One of the members that tie a robot's trunk to its wooden funnel starts under the funnel's roof, where a round strut would find no corner to stand in. Datum: a point on the roof's inner face, 1.7 mm behind its front edge; y forward along the roof toward the trunk's node, z square to the roof and outward.

- Roof: 4 mm plywood, reachable from outside; free inner face for at least 30 mm behind the datum.
- Node: centre at y 137.3, z −59.5 mm. It can grip the link between 16 and 30 mm from that centre, in a slot of 8.15 × 1.65 mm.
- Force along the link: up to 10 N, push or pull.
- Light; visible from the front; dry rooms.
- 600 a year.

The roof offers a flat face and the node a grip well below it, so the link is a flat tab with a blade bent down from its edge. One 1.5 mm sheet of 5052-H32 gives both, laser-cut and bent once. This alloy takes a bend radius of one thickness. It is powder coated, but for the last 14 mm of the tongue, which are masked: the node's slot is only 0.15 mm wider than the sheet, and a coat of 0.06 to 0.08 mm on each face would leave no room for glue.

The tab is 14.75 × 24 mm, measured over the bend. Two 1.8 mm holes take tapping screws from outside, through the plywood.

The blade stands square to the roof. It is 14 mm broad at the tab and tapers to an 8 mm tongue, which enters the node up to 16 mm from its centre. The last 14 mm of the node's reach are there for glue.

Buckling is the main risk in so thin a blade. Taking the narrow 8 mm all along and hinged ends, it bears π² × 70,000 × 2.25 / 130² = 92 N, nine times the load.

The part in CadQuery (millimetres):

```python
"""Broad link. A flat blade from the roof to the trunk's node, A1; its tab is screwed under the roof."""

import math
import cadquery as cq

TRUNK_ADAPTER = 4
BACK_PANEL = 6
BACK = TRUNK_ADAPTER + BACK_PANEL
MOUTH, HOPPER_R, FLARE = 80, 65, 0.22  # the panels' inner faces lie so far from the funnel's axis, and come nearer toward the back
FUNNEL = cq.Vector(0, 5, 0)  # that axis lies a little above that of the robot's tool flange
ROOTS = {"roof": (-45, 62, MOUTH)}
NODES = {"A1": (-52, 41, 225)}
LINK_SHEET, LINK_BREADTH, LINK_TAB, LINK_TONGUE = 1.5, (14, 8), (14, 24), (16, 30)  # the broad link: at the roof and at its node; its tab; its tongue, from the node's centre


def polar(r, angle, z=0):
    return cq.Vector(r * math.cos(math.radians(angle)), r * math.sin(math.radians(angle)), z)


def side(angle):
    """A facet: its direction, its distance in the mouth, and its flare."""
    return angle, HOPPER_R, FLARE


def distance(facet, z):
    return facet[1] - facet[2] * (MOUTH - z)


def facet_plane(facet):
    """At a facet's back edge: x round the hopper, y forward, z outward."""
    return cq.Plane(polar(distance(facet, BACK), facet[0], BACK) + FUNNEL, polar(1, facet[0] + 90), polar(1, facet[0], -facet[2]))


def centre(name):
    return cq.Vector(*(ROOTS[name] if name in ROOTS else NODES[name]))


def toward(a, b):
    return (centre(b) - centre(a)).normalized()


def along(name, far):
    """From a node's centre: z along a strut that runs back to the hopper, x across it in the blade."""
    way = toward(name, far)
    return cq.Plane((0, 0, 0), link_frame().xDir.cross(way), way)


def link_frame():
    """On the roof's inner face, over the link's root: y toward its node, z outward."""
    roof = facet_plane(side(90))
    root, end = (roof.toLocalCoords(centre(name)) for name in ("roof", "A1"))
    across = roof.xDir * (end.y - root.y) + roof.yDir * (root.x - end.x)
    return cq.Plane(roof.toWorldCoords((root.x, root.y, 0)), across, roof.zDir)


def link_screws():
    return [(4 - LINK_TAB[0], -share * LINK_TAB[1]) for share in (0.25, 0.75)]


def link_blade():
    """Its outline (y, z) under the bend, from the tab's front end round the tongue to the tab's back end."""
    flat, (root, tongue), bend = link_frame().toLocalCoords, LINK_BREADTH, 2 * LINK_SHEET
    strut = along("A1", "roof")
    corners = [(1, LINK_TONGUE[1] + 2), (1, LINK_TONGUE[0]), (-1, LINK_TONGUE[0]), (-1, LINK_TONGUE[1] + 2)]
    edge = [flat(centre("A1") + strut.toWorldCoords((hand * tongue / 2, 0, z))) for hand, z in corners]
    if edge[0].z <= edge[-1].z:
        edge.reverse()
    return [(0, -bend - 1), *[(p.y, p.z) for p in edge], (0, -bend - 1 - root), (-LINK_TAB[1], -root)]


t, (wide, long) = LINK_SHEET, LINK_TAB

# the section of the sheet; its bend has an inner radius of one thickness
section = (
    cq.Workplane("XZ")
    .moveTo(-wide, 0)
    .lineTo(-1.5 * t, 0)
    .tangentArcPoint((t / 2, -2 * t), relative=False)
    .lineTo(t / 2, -MOUTH)
    .lineTo(-t / 2, -MOUTH)
    .lineTo(-t / 2, -2 * t)
    .tangentArcPoint((-1.5 * t, -t), relative=False)
    .lineTo(-wide, -t)
    .close()
)
blade = cq.Workplane("YZ").polyline([(-long, 0), (0, 0), *link_blade()]).close().extrude(wide, both=True)
screws = cq.Workplane("XY").pushPoints(link_screws()).circle(1.8 / 2).extrude(-t)

link = section.extrude(3 * MOUTH, both=True).intersect(blade).cut(screws)

result = link
```
